Background: the first gear of a servo's reduction sits on the motor's shaft and turns at up to 31,000 rpm on 7.4 V.

Requirements:
- Shaft: 1.5 mm, with a flat 0.55 mm from its axis over the last 2.2 mm.
- Mating wheel: 51 teeth, module 0.3, pressure angle 20 degrees, profile shift -0.4, face 1.0 mm, hardened steel. The centres are 9 mm apart, and the wheel's face starts 0.6 mm above the lower end of the flat.
- Torque: 10.5 mN m at stall, in both directions.
- It turns inside a fixed bore of 4.2 mm.
- Greased, in a closed gear room; 1,500 a year.

At module 0.3, centres of 9 mm mean 60 teeth in all, so the pinion has nine. A profile shift of +0.4 offsets the wheel's and strengthens teeth that would otherwise be deeply undercut. The tip is 3.54 mm across and clears the bore by 0.33 mm.

Stall puts 10.5 mN m / 1.35 mm = 8 N on the teeth, some 93 MPa at the root. Free-cutting brass bears that, and it is easily hobbed this small.

Between root and bore only 0.33 mm of metal is left, too thin for a press fit. The bore is D-shaped instead, with 0.015 mm of clearance for retaining compound: the flat carries the torque and the bond keeps the pinion on. At 2.2 mm long it fills the flat and overlaps the wheel by 0.6 mm at each side.

The part in FreeCAD (millimetres):

```python
"""Motor pinion."""

import math
import FreeCAD as App
import Part
from FreeCAD import Vector

STAGE_1 = (0.3, 9, 51, 1)
PRESSURE_ANGLE = 20
SHIFT = 0.4
BACKLASH = 0.01
MOTOR_SHAFT_D = 1.5
MOTOR_PINION_L = 2.2
MOTOR_FLAT, BOND_PLAY = 0.55, 0.03  # the shaft's flat, from its axis; the pinion is too thin for a press fit, so it is keyed and bonded


def polar(radius, degrees):
    return Vector(radius * math.cos(math.radians(degrees)), radius * math.sin(math.radians(degrees)), 0)


def tip_d(module, teeth, shift):
    return module * (teeth + 2 + 2 * shift)


def root_d(module, teeth, shift):
    return module * (teeth - 2.5 + 2 * shift)


def half_tooth(radius, module, teeth, shift, thinned=BACKLASH):
    """Half the angle that an involute tooth takes up at this radius."""
    alpha = math.radians(PRESSURE_ANGLE)
    at = math.acos(min(module * teeth * math.cos(alpha) / 2 / radius, 1))
    thick = module * (math.pi / 2 + 2 * shift * math.tan(alpha)) - thinned
    return math.degrees(thick / (module * teeth) + math.tan(alpha) - alpha - math.tan(at) + at)


def spline(points):
    curve = Part.BSplineCurve()
    curve.interpolate(points)
    return curve.toShape()


def gear_plan(module, teeth, shift):
    """Involute teeth with round roots, the first on +x."""
    root, tip, gap = root_d(module, teeth, shift) / 2, tip_d(module, teeth, shift) / 2, 180 / teeth
    foot = max(root + module / 2, module * teeth * math.cos(math.radians(PRESSURE_ANGLE)) / 2)
    flank = [(r, half_tooth(r, module, teeth, shift)) for r in (foot + (tip - foot) * (k / 4) ** 1.5 for k in range(5))]
    open_by, land = gap - flank[0][1], flank[-1][1]
    tooth = [
        spline([polar(r, -half) for r, half in flank]),
        Part.Arc(polar(tip, -land), Vector(tip, 0, 0), polar(tip, land)).toShape(),
        spline([polar(r, half) for r, half in reversed(flank)]),
        spline([polar(r, gap + share * open_by) for r, share in ((foot, -1), (root + module / 8, -0.75), (root, 0), (root + module / 8, 0.75), (foot, 1))]),
    ]
    return Part.Face(Part.Wire([edge.rotated(Vector(0, 0, 0), Vector(0, 0, 1), 2 * k * gap) for k in range(teeth) for edge in tooth]))


gear = gear_plan(STAGE_1[0], STAGE_1[1], SHIFT).extrude(Vector(0, 0, MOTOR_PINION_L))
bore = Part.makeCylinder((MOTOR_SHAFT_D + BOND_PLAY) / 2, MOTOR_PINION_L)
bore = bore.cut(Part.makeBox(MOTOR_SHAFT_D, MOTOR_SHAFT_D, MOTOR_PINION_L, Vector(MOTOR_FLAT + BOND_PLAY / 2, -MOTOR_SHAFT_D / 2, 0)))

result = gear.cut(bore)
Part.show(result)
```
